Please join a toy robot's head to its torso. The datum is the centre of the torso's flat top, on the waist axis; y runs to the rear.

The torso has two pillars, flush with its top and cored for 2.3 mm tapping screws, at y −11 and y 12. Its two halves each raise a lip beside the middle seam. Together the lips are 3 mm wide and 1.5 mm high, from y 2.6 to 8.4, and this part must keep them from parting. Four motor leads with their plugs come up at y −2.5.

The head closes from left and right round a 38.2 mm opening centred at y 2. On each side, ribs at y −5 and y 9 have notches from 8.05 to 9.6 mm up, ending 20 mm from the middle. A screw boss of the right shell faces left, 8 mm right of the middle, at y 3 and 13.6 mm up.

Lifted by the head, the robot hangs about 1.7 N on this joint. Annual need: 100,000.

The head closes from the sides, so the joint can be a flange that its ribs slide over. Two wings, 1.4 mm thick, reach 20 mm out into the notches and carry the 1.7 N without any screw in tension at the head.

Between wings and torso stands a round cup, 38 mm across with a 1.4 mm wall and a 1.5 mm floor. It is open at the top, so a screwdriver reaches the two floor screws before the head goes on. The floor also has an 8 mm hole for the leads, and a 3.2 mm wide slot that drops over both lips and holds the seam shut.

One screw ties the right shell. Its lug rises from the cup's floor and ends in a fork, not a round hole: the slot opens upward, so it leaves the mould without a slide. A web braces the lug to the cup's wall. ABS is stiff enough, and the whole part draws vertically.

The model, in build123d:

```python
"""Neck. The origin is on the floor that the robot stands on, under the waist's axis; the torso's flat top is at z 99.7."""

from math import radians, tan
from build123d import *

WALL = 1.5
DRAFT = 0.7
SCREW_CLEAR = 2.5
LUG = 1.6  # thickness of a forked lug under a screw's head
TORSO_Z = (69.2, 99.7)
TORSO_TIE = (1.5, 2.6, 8.4)  # a lip on each half's seam, which the neck holds shut: its width, and from y to y
HEAD_RIBS = (-5, 9)
HEAD_SCREW = (-8, 3, 113.3)
NECK_R, NECK_Y, NECK_FLANGE, NECK_FLAT = 19, 2, (107.8, 109.2), 20
NECK_SCREWS, NECK_HOLE = [(0, -11), (0, 12)], (0, -2.5)
X = Vector(1, 0, 0)
Z = Vector(0, 0, 1)
CUT = Mode.SUBTRACT


def post(at, way, d, length, draft=DRAFT):
    """A round boss, peg or core pin, d across at its start; it narrows by the draft."""
    plane, tip = Plane(at, z_dir=way), d / 2 - length * tan(radians(draft))
    return Solid.make_cone(d / 2, tip, length, plane) if draft else Solid.make_cylinder(d / 2, length, plane)


def rib(x0, x1, y0, y1, z0, z1, along="z", draft=DRAFT):
    """A block that narrows by the draft from the first to the second figure of the axis named."""
    spans, k = [(x0, x1), (y0, y1), (z0, z1)], "xyz".index(along)
    (a0, a1), (b0, b1) = (sorted(spans[(k + i) % 3]) for i in (1, 2))
    ends = []
    for level, less in zip(spans[k], (0, abs(spans[k][1] - spans[k][0]) * tan(radians(draft)))):
        corners = [(level, a0 + less, b0 + less), (level, a1 - less, b0 + less), (level, a1 - less, b1 - less), (level, a0 + less, b1 - less)]
        ends.append(Wire.make_polygon([[c[(i - k) % 3] for i in range(3)] for c in corners]))
    return Solid.make_loft(ends, ruled=True)


def block(x0, x1, y0, y1, z0, z1):
    return Solid.make_box(abs(x1 - x0), abs(y1 - y0), abs(z1 - z0), Plane((min(x0, x1), min(y0, y1), min(z0, z1))))


def forked_lug(at, way, root, wide=5.8):
    """A lug beside a screw that lies along x. It grows that way from its root, so far behind the screw, and its slot opens at the tip."""
    more = root * tan(radians(DRAFT))
    lug = rib(-more, LUG + more, -wide / 2 - more, wide / 2 + more, -root, 2.6)
    slot = post((-1, 0, 0), X, SCREW_CLEAR, LUG + 2, 0) + rib(-1, LUG + 1, -SCREW_CLEAR / 2, SCREW_CLEAR / 2, 0, 3, draft=-DRAFT)
    return Plane(at, x_dir=X, z_dir=way).location * (lug - slot)


low, (under, top) = TORSO_Z[1], NECK_FLANGE
with BuildPart() as neck:
    add(post((0, NECK_Y, top), -Z, 2 * NECK_R, top - low, 1))
    add(block(-NECK_FLAT, NECK_FLAT, HEAD_RIBS[0] - 1.2, HEAD_RIBS[1] + 1.2, under, top))  # two wings for the head's ribs
    add(post((0, NECK_Y, top), -Z, 2 * (NECK_R - 1.4), top - low - WALL, 1), mode=CUT)
    with Locations(*[(*at, top) for at in NECK_SCREWS]):
        Hole(SCREW_CLEAR / 2)
    with Locations((*NECK_HOLE, top)):
        Hole(4)
    lip, y0, y1 = TORSO_TIE
    add(block(-lip - 0.1, lip + 0.1, y0 - 0.2, y1 + 0.2, low, top), mode=CUT)
    x, y, z = HEAD_SCREW  # a braced lug for the right shell's screw
    add([forked_lug(HEAD_SCREW, Z, z - low - 1), rib(0.9 - NECK_R, x + 0.5, y - 0.6, y + 0.6, low + 1, under)])

result = neck.part
```
